- Insulates the copper coils from the steel of a small motor's stator. 18 slots per motor, so 3,600 a year.
- Slot: 46 mm long and 5.6 mm deep, 3.6 mm wide near the bore and 5.6 mm at the floor. Corner radii 0.4 mm near the bore and 0.8 mm at the floor.
- The coils are drawn in through a 1.5 mm wide mouth in the narrow side. A strip 2.9 mm wide then closes the slot from inside.
- Fed by a 230 V inverter. The winding is cut off at 130 °C.
- The wires bend sharply round the ends of the steel stack.
- Everything is impregnated with varnish afterwards.

Wire enamel alone should not rest on cut steel edges, so each slot gets a full lining. Aramid paper stands well over 130 °C, folds without cracking and takes varnish. It is die cut flat and folded to the slot's outline, which needs no mould.

I choose 0.2 mm thickness to leave most of the slot for copper. The liner is 50 mm long, so it stands 2 mm out at each end of the stack, where the bending wires press hardest on the edge.

It stays open over the 1.5 mm mouth so that the coils can be drawn in. The paper on either side of the mouth forms two lips about 1 mm wide. The closing strip is wider than the opening and rests behind them, so the coils cannot work out toward the rotor.

The part in OpenSCAD (millimetres):

```openscad
// Slot liner.

$fn = 144;

STACK_H = 46;
SLOTS = 18;
TOOTH_W = 2;
SLOT_IN = 15.9;
SLOT_OUT = 21.5;
SLOT_MOUTH = 1.5;
TIP_R = 0.4;  // corners of a slot, at its mouth
ROOT_R = 0.8; // and its floor
LINER_T = 0.2;
LINER_CUFF = 2;
LINER_L = STACK_H + 2 * LINER_CUFF;

// Half the width of a stator slot between two parallel-sided teeth,
// less a margin square to each tooth.
function slot_half(radius, margin = 0) =
    radius * tan(180 / SLOTS) - (TOOTH_W / 2 + margin) / cos(180 / SLOTS);

module slot_section(inset = 0) {
    tip_x = SLOT_IN + TIP_R;
    root_x = SLOT_OUT - ROOT_R;
    hull()
        for (side = [-1, 1]) {
            translate([tip_x, side * slot_half(tip_x, TIP_R)])
                circle(r = TIP_R - inset);
            translate([root_x, side * slot_half(root_x, ROOT_R)])
                circle(r = ROOT_R - inset);
        }
}

module liner() {
    linear_extrude(height = LINER_L)
        difference() {
            slot_section();
            slot_section(LINER_T);
            // open at the slot's mouth, where the coils are drawn in
            translate([SLOT_IN, 0])
                square([1, SLOT_MOUTH], center = true);
        }
}

liner();
```
